Under a plotter's metal shelf, a small radio board needs an insulating bed, and the shelf's two posts stand on the same piece. Origin: midway between the posts, x forward.

- Posts at (0, ±8): 5 mm across, each with an M3 stud 8 mm long that passes through this piece into a thread in the 5 mm board below. At least 2.5 mm of the stud must engage, and it may not come out underneath.
- The radio is held by foam tape, 20 × 13 mm, centred at (16.3, 0). The tape needs full support.
- A circuit board begins at y −13.3, and the main board ends at x −4.7.
- The main board is laser-cut from 5 mm black acrylic.
- Load: the posts' clamping force and 17 N from a plug being pushed in.
- 1,000 a year.

The stud's length allows a pad of 3 to 5.5 mm. Five millimetres falls inside that and matches the sheet already being cut for the main board, so the pad needs no other material. It leaves 3 mm of stud in the thread. Acrylic also insulates the radio's solder joints.

The pad is a plain rectangle, 31.5 × 24.4 mm with 2.5 mm corners. It runs from x −4.2 to 27.3, so the tape, which ends at 26.3, is fully supported. At y −12.2 it stops 1.1 mm short of the circuit board.

Two 3.6 mm holes let the M3 studs pass freely, and the threads below set the posts' position. The posts' shoulders press the pad onto the board, so it needs no screws of its own.

The model, in CadQuery:

```python
"""Radio pad, drawn from the middle of the main board; the point midway between the posts is at (-75.3, 30)."""

import cadquery as cq

POST_X = -75.3
RADIO_Y = 30
POST_PITCH = 16
PAD_T, PAD_HOLE = 5, 3.6
POSTS = [(POST_X, RADIO_Y + side * POST_PITCH / 2) for side in (-1, 1)]
SHELF_REAR = -79
PAD_FRONT = -48


def make_radio_pad():
    pad = (
        cq.Workplane("XY")
        .center((SHELF_REAR + PAD_FRONT) / 2 - 0.25, RADIO_Y)
        .rect(PAD_FRONT - SHELF_REAR + 0.5, POST_PITCH + 8.4)
        .extrude(PAD_T)
        .edges("|Z")
        .fillet(2.5)
    )
    holes = cq.Workplane("XY").pushPoints(POSTS).circle(PAD_HOLE / 2).extrude(PAD_T)
    return pad.cut(holes)


result = make_radio_pad()
```
